Six of these go into every roller skid for a sewer camera, 2,400 a year. Two, facing each other, make one arm; three such arms cross three others like scissors.

Measured along the arm from its pivot:

- 0: pivot, 4 mm pin. A bush holds the pair 12.9 apart.
- 55: crossing with the other arm, 4 mm pin, same gap. That arm is 12.4 wide and passes between the two.
- 205: roller, 48 across and 32 wide, on a 4 mm pin. Here the gap is 33.

The skid's body, at its widest, lies 12 below the pivot when the arm is folded flat. The pair must act as one stiff arm. Camera and skid weigh 30 N; allow 100 N on one roller for knocks, square to the arm. Everything works wet and gritty.

The pair is narrow at the pivots and wide at the roller, so each strip needs a crank. I cut it by laser from 2 mm stainless 304 and bend it twice on the brake, at 30 degrees with 2 mm inside radius. The crank moves it out by 10.05 mm between 126 and about 143, well before the roller begins at 181.

The strip is 14 wide with round ends, so it clears the body by 5 as it folds. The worst bending is at the crossing: 100 N x 150 mm = 15 N m. Two strips, less their 4.2 mm holes, give 127 mm³, so the stress is 118 MPa against a yield of about 205.

Two more 4.2 mm holes, at 106 and 116, take ties with spacers. They hold the pair together where nothing else would between crossing and roller. All pin holes are alike, since every pin is 4 mm.

The model, in CadQuery:

```python
"""Outer strip."""

import math
import cadquery as cq


def tan(angle):
    return math.tan(math.radians(angle))


CROSS_AT = 55
ARM_LENGTH = 205
STRIP_W, STRIP_T, STRIP_BEND, JOG_AT, JOG_ANGLE, TIE_AT = 14, 2, 2, 126, 30, (106, 116)
OUTER_GAP = 12.9
ROLLER_GAP = 33
PIN_HOLE = 4.2

rise, t, r = (ROLLER_GAP - OUTER_GAP) / 2, STRIP_T, STRIP_BEND
top, shift, end = JOG_AT + rise / tan(JOG_ANGLE), t * tan(JOG_ANGLE / 2), ARM_LENGTH + STRIP_W
side = [
    (-STRIP_W, 0),
    (JOG_AT, 0),
    (top, rise),
    (end, rise),
    (end, rise + t),
    (top - shift, rise + t),
    (JOG_AT - shift, t),
    (-STRIP_W, t),
]

near = cq.selectors.NearestToPointSelector
strip = (
    cq.Workplane("XZ")
    .polyline(side)
    .close()
    .extrude(STRIP_W, both=True)
    .edges(near((JOG_AT, 0, 0)) + near((top - shift, 0, rise + t)))
    .fillet(r + t)
    .edges(near((top, 0, rise)) + near((JOG_AT - shift, 0, t)))
    .fillet(r)
)

plan = (
    cq.Workplane("XY")
    .pushPoints([(ARM_LENGTH / 2, 0)])
    .slot2D(ARM_LENGTH + STRIP_W, STRIP_W)
    .pushPoints([(x, 0) for x in (0, CROSS_AT, *TIE_AT, ARM_LENGTH)])
    .circle(PIN_HOLE / 2)
    .extrude(ROLLER_GAP)
)

result = strip.intersect(plan)
```
